Every breaker must show its ratings on the front, readable for as long as it is in service. The same plate has to hide a scar: the cover is moulded through a sprue at this spot, and the stub is milled flush afterwards.

The cover gives you a flat, shallow recess, 83.6 mm wide, 50.6 mm high and 0.2 mm deep, with 1.3 mm corners. The cover is polycarbonate, 3 mm thick, and must not be pierced here.

The plate carries no load. It gets wiped with a cloth and brushed by hands working the buttons above it. The air is indoor air at up to 40 °C. Quantity: 3,000 a year, one on each breaker.

With no holes allowed in the cover, the plate has to hold by its whole back. That points to self-adhesive film. Polyester is tough enough for years of wiping, and it bends slightly, so it beds down over the milled sprue.

Ink on the film's face would wear off under cloths and hands. So the film is clear, and the ratings are printed on its back, mirrored, where nothing rubs them. An opaque white coat behind them hides the scar, and the adhesive goes on last.

The outline is flat and simple, so a steel-rule die cuts it. At 3,000 a year that costs little in tooling.

The film measures 83 × 50 mm. This leaves 0.3 mm to the recess on every side, which lets a fitter lay it by hand without an edge riding up on the rim. Its corners have a 1 mm radius, because a sharp corner is the first place to lift. That also keeps the gap even round the recess's 1.3 mm corners.

It is 0.3 mm thick in a recess of 0.2 mm. Two thirds of the edge is therefore sheltered from fingernails and cloths, and 0.1 mm stands proud.

The model, in build123d:

```python
"""Rating plate, where it sits on the breaker: y = 0 is the cover's face, with the front toward -y, and z = 0 lies 213.5 below the plate's lower edge."""

from build123d import *

ADD = Mode.ADD
LABEL_FIELD = (-41.5, 41.5, 213.5, 263.5)


def front(y):
    """Its normal points to the front."""
    return Plane.XZ.offset(-y)


def field(u0, u1, v0, v1, r=0, mode=ADD):
    """A rectangle by its edges; with r it is rounded, up to a slot or a disc."""
    width, height = abs(u1 - u0), abs(v1 - v0)
    with Locations(((u0 + u1) / 2, (v0 + v1) / 2)):
        if r <= 0:
            Rectangle(width, height, mode=mode)
        elif 2 * r < min(width, height) - 0.01:
            RectangleRounded(width, height, r, mode=mode)
        elif abs(width - height) < 0.01:
            Circle(width / 2, mode=mode)
        else:
            SlotOverall(max(width, height), min(width, height), rotation=90 * (height > width), mode=mode)


with BuildPart() as plate:
    with BuildSketch(front(0.2)):
        field(*LABEL_FIELD, r=1)
    extrude(amount=0.3)  # from the back: adhesive, white coat, mirrored print, clear film

result = plate.part
```
